We need the floor of a gripper frame. It ties two walls together, and a camera looks down through it. Keep it light, as it is part of the robot's payload.

Positions are X, Y from the centre. All these stand on the plate:
- Walls, 15 mm thick and 256 long, at X = ±127.5: M6 threads at Y = 0 and ±110, 6 mm dowels at ±85. M6 set screws at Y = ±62 go in from below.
- Posts, 25 mm across, at (±160, ±140). The M10 studs of 28 mm rubber feet enter them from below.
- Camera, 60 x 44: M4 threads at (±25, ±17), and a 34 mm lens through the plate.
- Light bars at Y = ±38: M4 threads at X = ±102, and 19 mm LEDs out to X = ±75.
- An M12 sensor at (42, 0).

If a jaw jams, the walls' feet are pressed together with about 700 N. Coolant mist; 300 a year.

About two fifths of this plate is openings, so it is laser cut, from 6 mm 6061-T6, then anodised against the mist.

The lens gets a 36 mm hole, and each row of LEDs a slot 186 by 20 mm. Four more windows only save weight: two of 200 by 50 and two of 58 by 40 take out about 0.4 kg. At X = 83 the openings leave 84 mm of the width. The 700 N then give 700 / (84 × 6) = 1.4 MPa, so the plate could lose still more before strength mattered.

The outline follows the walls, 274 by 264 mm, with an ear at each post that ends 16 mm from its centre.

Each wall is placed by a reamed hole and a slot, so its two dowels can't fight over their pitch. The two holes are reamed first and locate the jig for the slots and the drilled holes; the slots couldn't, as both leave a pin 1 mm free each way along Y. Holes of 6.6 mm let the set screws through.

The part in CadQuery (millimetres):

```python
"""Bottom plate."""

import cadquery as cq

SLOT_PLAY = 1
CLEAR = {3: 3.4, 4: 4.5, 5: 5.5, 6: 6.6, 8: 9, 10: 11, 12: 13.5, 16: 17.5, 20: 22}


def grid(w, h, about=(0, 0)):
    return [(about[0] + u, about[1] + v) for u in sorted({-w / 2, w / 2}) for v in sorted({-h / 2, h / 2})]


CENTRE = [(0, 0)]
BOTTOM_T = 6
WALL_IN = 120
WALL_T = 15
POSTS = grid(320, 280)
GUIDE_Y = 62
LIGHT_Y = 38
LIGHT_SCREWS = grid(204, 2 * LIGHT_Y)
CAMERA_SCREWS = grid(50, 34)
WALL_SCREWS = grid(2 * WALL_IN + WALL_T, 220) + grid(2 * WALL_IN + WALL_T, 0)
SET_SCREWS = grid(2 * WALL_IN + WALL_T, 2 * GUIDE_Y)
WALL_DOWELS = grid(2 * WALL_IN + WALL_T, 170)  # of each wall's two, one stands in a hole of the plate and the other in a slot
DOWEL_D = 6
PART_SENSOR_AT = (42, 0)
FRAME_EDGE = [(x * u, y * v, r) for u, v in ((1, -1), (1, 1), (-1, 1), (-1, -1))
              for x, y, r in ((137, 112, 8), (176, 122, 12), (176, 156, 15), (138, 156, 12), (112, 132, 12))[:: u * v]]


def openings(w, h, r, centres):
    """Rounded rectangles through the plate's thickness."""
    return cq.Workplane("XY").pushPoints(centres).rect(w, h).extrude(BOTTOM_T).edges("|Z").fillet(r)


plate = cq.Workplane("XY").polyline([(x, y) for x, y, _ in FRAME_EDGE]).close().extrude(BOTTOM_T)
for x, y, r in FRAME_EDGE:
    plate = plate.edges(cq.selectors.NearestToPointSelector((x, y, BOTTOM_T / 2))).fillet(r)

plate = (
    plate
    .cut(openings(186, 20, 8, grid(0, 2 * LIGHT_Y)))
    .cut(openings(200, 50, 12, grid(0, 180)))
    .cut(openings(58, 40, 10, grid(166, 0)))
    # A dowel bears on its two flanks, and is free along the slot.
    .cut(openings(DOWEL_D, DOWEL_D + 2 * SLOT_PLAY, (DOWEL_D - SLOT_PLAY) / 2, WALL_DOWELS[1::2]))
)

for d, centres in (
    (36, CENTRE),
    (12.4, [PART_SENSOR_AT]),
    (CLEAR[10], POSTS),
    (CLEAR[6], WALL_SCREWS + SET_SCREWS),
    (DOWEL_D, WALL_DOWELS[::2]),
    (CLEAR[4], CAMERA_SCREWS + LIGHT_SCREWS),
):
    plate = plate.faces(">Z").workplane(origin=(0, 0, 0)).pushPoints(centres).hole(d)

result = plate
```
